The main plate is a quadcopter's backbone: it clamps four arms from above and carries the electronics. Datum: its centre, X along the body.

- Arms 22 mm wide lie beneath it at 45° to X. Each lifts with 39 N, 219.2 mm out; its root bears 21.6 mm out.
- M3 clamp screws come from below at (±15.3, ±15.3), (±20, ±5) and (±28.28, ±28.28).
- Standoffs 6 mm across stand on top at (±100, ±16.75), held by countersunk M3 screws from below, heads not proud.
- Small boards, M3 on squares of 20 to 30.6 mm, centre on X = ±62.5.
- Accessories use M3 at (±34.5, ±5) and (±81, ±5).
- Straps 15 mm wide pass at X = 0, outside Y = ±31.
- Stay 15 mm clear of 254 mm propeller discs centred on (±155, ±155).
- Light; outdoor use; one clamping.
- 10,000 a year.

The hardest-worked places are the four diagonals, where the arms pry upward. There the plate reaches 53 mm from the centre, 13 mm past the outer screw. The edge force is 39 × 197.6 / 31.4 = 245 N, which gives about 110 MPa in 3 mm plate over the arm's width less the hole. Twill carbon-epoxy is light, but this load runs at 45° to its fibres, where it is weaker, so it needs a proof load.

Routing with the underside up gives the outline, the 0.3 mm screw lead-ins and the four end countersinks in one clamping. The ears are 10.5 mm across, which leaves 2 mm round each 6.5 mm countersink, and they clear the propeller discs by 16.5 mm.

Four diagonal slots at each end cover every board square from 20 to 30.6 mm. A notch in each side, with its floor at Y = 31, lets the strap past; its sloping sides follow the arms, so their clamped width stays covered.

CAD program (CadQuery, mm):

```python
"""Main plate."""

from math import asin, atan2, cos, dist, sin, sqrt
import cadquery as cq

PLATE_T = 3
LEAD_IN = 0.3  # in the underside, where the screws enter
HOLE_D = 3.2  # ISO 273 fine, M3
SLOT_W = 3.2  # every slot that takes an M3 screw
SINK_D = 6.5  # 90 degree countersink for ISO 7046 M3
STACK = 30.6  # hole square of the controller and motor driver boards, M3
SMALL_STACK = 20  # hole square of small boards, 20 x 20
POST_R = STACK / sqrt(2)
STANDOFF_R = 40  # inner standoffs, on the arms' centrelines
END_X, END_Y = 100, 16.75  # end standoffs
PAIR_Y = 5  # the clamp screws and the accessory holes stand in pairs about the centreline
CLAMP_X = 20
BODY_W = 76
WAIST_X, WAIST_Y, WAIST_R = 74.5, 23.25, 5
EAR_R = 5.25
FORK_X, FORK_Y, FORK_R = 88.3, 10, 2.5
SIDE_NOTCH_Y, SIDE_NOTCH_X, SIDE_NOTCH_MOUTH_X = 31, 12.5, 20
SHOULDER_X = 36
MAIN_CORNER_R = 4
END_BAY_X = 62.5
ACCESSORY_X = (34.5, 81)


def four(x, y):
    """A place and its mirror images in both centrelines."""
    return [(x, y), (-x, y), (-x, -y), (x, -y)]


POSTS = four(STACK / 2, STACK / 2)
CLAMP_SCREWS = four(CLAMP_X, PAIR_Y)
INNER_STANDOFFS = four(STANDOFF_R / sqrt(2), STANDOFF_R / sqrt(2))
END_STANDOFFS = four(END_X, END_Y)
BOTTOM_HOLES = POSTS + CLAMP_SCREWS + INNER_STANDOFFS
ACCESSORY_HOLES = [place for x in ACCESSORY_X for place in four(x, PAIR_Y)]


def touch(point, centre, radius, side):
    """Where a line from the point touches the circle: side 1 passes left of it, -1 right."""
    reach = dist(point, centre)
    way = atan2(centre[1] - point[1], centre[0] - point[0]) + side * asin(radius / reach)
    run = sqrt(reach**2 - radius**2)
    return point[0] + run * cos(way), point[1] + run * sin(way)


def forked_quarter(side, radii):
    """A quarter of a long plate, from a quarter of its side and the radii of that side's corners."""
    ear, waist, fork = (END_X, END_Y), (WAIST_X, WAIST_Y), (FORK_X, FORK_Y)
    outer, inner = touch(waist, ear, EAR_R, 1), touch(fork, ear, EAR_R, -1)
    quarter = (
        cq.Workplane("XY")
        .polyline([(0, 0), *side, waist, outer])
        .threePointArc((END_X + EAR_R, END_Y), inner)
        .lineTo(*fork)
        .lineTo(FORK_X, 0)
        .close()
        .extrude(PLATE_T)
    )
    for (x, y), radius in zip([*side[1:], waist, fork], [*radii, WAIST_R, FORK_R]):
        quarter = quarter.edges(cq.selectors.NearestToPointSelector((x, y, PLATE_T / 2))).fillet(radius)
    return quarter


def diagonal_slots(x, near, far, width):
    """Four slots at 45 degrees, whose ends' centres lie near and far from the middle."""
    return (
        cq.Workplane("XY", origin=(x, 0, 0))
        .polarArray((near + far) / 2, 45, 360, 4)
        .slot2D(far - near + width, width)
        .extrude(PLATE_T)
    )


side = [(0, SIDE_NOTCH_Y), (SIDE_NOTCH_X, SIDE_NOTCH_Y), (SIDE_NOTCH_MOUTH_X, BODY_W / 2), (SHOULDER_X, BODY_W / 2)]
plate = (
    forked_quarter(side, [MAIN_CORNER_R] * 3)
    .mirror("XZ", union=True)
    .cut(diagonal_slots(END_BAY_X, SMALL_STACK / sqrt(2), POST_R, SLOT_W))
    .mirror("YZ", union=True)
)
plate = (
    plate.faces("<Z")
    .workplane(origin=(0, 0, 0))
    .pushPoints(BOTTOM_HOLES + ACCESSORY_HOLES)
    .cskHole(HOLE_D, HOLE_D + 2 * LEAD_IN, 90)
)
# the end standoffs' screws are sunk in the underside
plate = (
    plate.faces("<Z")
    .workplane(origin=(0, 0, 0))
    .pushPoints(END_STANDOFFS)
    .cskHole(HOLE_D, SINK_D, 90)
)

result = plate
```
